Between the base and the upper body of a delivery robot runs an open slot through which a lidar looks. Four of these parts bridge it, at (±160, ±92) mm from the robot's centre, and hold two plates 56 mm apart, face to face. An M6 bolt runs down through the upper plate, this part and the lower plate into a post. With the bay full and somebody pushing the robot to the point of tipping, each part carries about 300 N besides the bolt's clamping force. It can be seen from outside and should disappear in the dark. The yearly need is 8,000.

A plain tube under compression is enough, so the work is in the length and the square ends. I turn it from 6061-T6 bar, 20 mm in diameter and 56 mm long, with a 6.6 mm bore that clears the bolt.

The ring section is π/4 × (20² − 6.6²) = 280 mm². The 300 N from the body adds only about 1 MPa, so bolt clamping is the main load, and aluminium takes it easily. The diameter gives each end a broad seat on its plate, which keeps the upper body from rocking.

Both ends are alike, with 0.5 mm chamfers, so the part can't be fitted upside down. At 8,000 a year, one shape without threads or flats keeps turning time short. Black powder coating makes it vanish in the slot. Both ends are masked and stay bare: a coat there, commonly 0.06 to 0.1 mm thick, would upset the length and creep under the bolt, which would then lose some of its clamping force.

The model, in CadQuery:

```python
"""Slot spacer, drawn about its own axis with its lower end on z = 0. DECK_Z and FLOOR_Z are the heights of the two plates' undersides above the ground, and give only its length."""

import cadquery as cq

DECK_Z = 196
DECK_T = 4
DECK_TOP = DECK_Z + DECK_T
FLOOR_Z = 256
SPACER_D = 20
CLEAR = {2: 2.4, 3: 3.4, 4: 4.5, 5: 5.5, 6: 6.6, 8: 9}  # clearance holes
CHAMFER = 0.5
SPACER_L = FLOOR_Z - DECK_TOP
length = SPACER_L

result = (
    cq.Workplane("XY")
    .circle(SPACER_D / 2)
    .extrude(length)
    .edges("%CIRCLE")
    .chamfer(CHAMFER)
    .faces(">Z")
    .workplane()
    .hole(CLEAR[6])
)
```
